A coil spring, 26 mm outside and 22 mm inside, preloads a pump's lower bearing with 40 N, and this piece passes the force on. Take the underside of the bearing's outer ring, 22 mm across, as datum. The ring slides in a holder with a 22.01 mm bore that ends 2 mm below the datum and may drop 0.5 mm. The spring's upper end is at 4 mm and its lower end in a 26.5 mm pocket in the cover, whose floor round that pocket is 13 mm below the datum. A knock may push the rotor down by no more than 0.3 mm. A nut turning at 60,000 rpm, 17.3 mm across its corners, reaches 10 mm down. It all runs in vacuum, and 1,000 pumps are made a year.

One turned piece of stainless 303 does both jobs, as a push piece and as a stop.

Its nose is 21.9 mm across, so it is guided in the holder's bore and presses only on the outer ring. The 19 mm hole clears the spinning nut by 0.8 mm all round. At 2.5 mm down, the cup widens to 29 mm; this shoulder stays 0.5 mm below the holder and keeps it from dropping out.

The spring sits in a 26.5 mm recess, 0.25 mm clear of it on the radius, against a flange 1.5 mm thick. The skirt round it is 1.25 mm thick and ends 12.7 mm below the datum. That leaves exactly 0.3 mm to the cover, where it lands outside the spring's pocket when the rotor is knocked down. Small chamfers help the nose and spring to enter.

The model, in build123d:

```python
"""Spring cup. Its nose passes the spring's force to the lower outer ring; its skirt lands on the cover and stops the rotor's drop."""

from build123d import *

PLAY = 0.05
FINE_EDGE = 0.3
RECESS_H = 7
COVER_H = 18
DISH_Z = 14
SPRING_SEAT_R = 13.25
LOWER_BEARING = (8, 22, 7)
HOLDER_H = 11
LIP_R = 9.5
END_FLOAT = 0.5
DROP = 0.3
CUP_R, CUP_SEAT = 14.5, 4
BASE_Z = COVER_H
LOWER_HOLDER_Z = BASE_Z + RECESS_H
LOWER_BEARING_Z = LOWER_HOLDER_Z + (HOLDER_H - LOWER_BEARING[2]) / 2
CUT = Mode.SUBTRACT


def revolved(*points, mode=Mode.ADD):
    with BuildSketch(Plane.XZ) as profile:
        Polygon(*points, align=None)
    revolve(profile.sketch, Axis.Z, mode=mode)


def ring(inner, outer, low, high, mode=Mode.ADD):
    revolved((inner, low), (outer, low), (outer, high), (inner, high), mode=mode)


def circles(body, *places):
    """The round edges at these (radius, height)."""
    return [e for e in body.edges().filter_by(GeomType.CIRCLE)
            if any(abs(e.radius - r) + (e.arc_center - (0, 0, z)).length < 1e-4 for r, z in places)]


nose, shoulder, skirt = LOWER_BEARING[1] / 2 - PLAY, LOWER_HOLDER_Z - END_FLOAT - LOWER_BEARING_Z, DISH_Z + DROP - LOWER_BEARING_Z
with BuildPart() as body:
    ring(LIP_R, nose, shoulder, 0)
    ring(LIP_R, CUP_R, skirt, shoulder)
    ring(0, SPRING_SEAT_R, skirt, -CUP_SEAT, CUT)
    chamfer(circles(body, (nose, 0), (SPRING_SEAT_R, skirt)), FINE_EDGE)

result = body.part
```
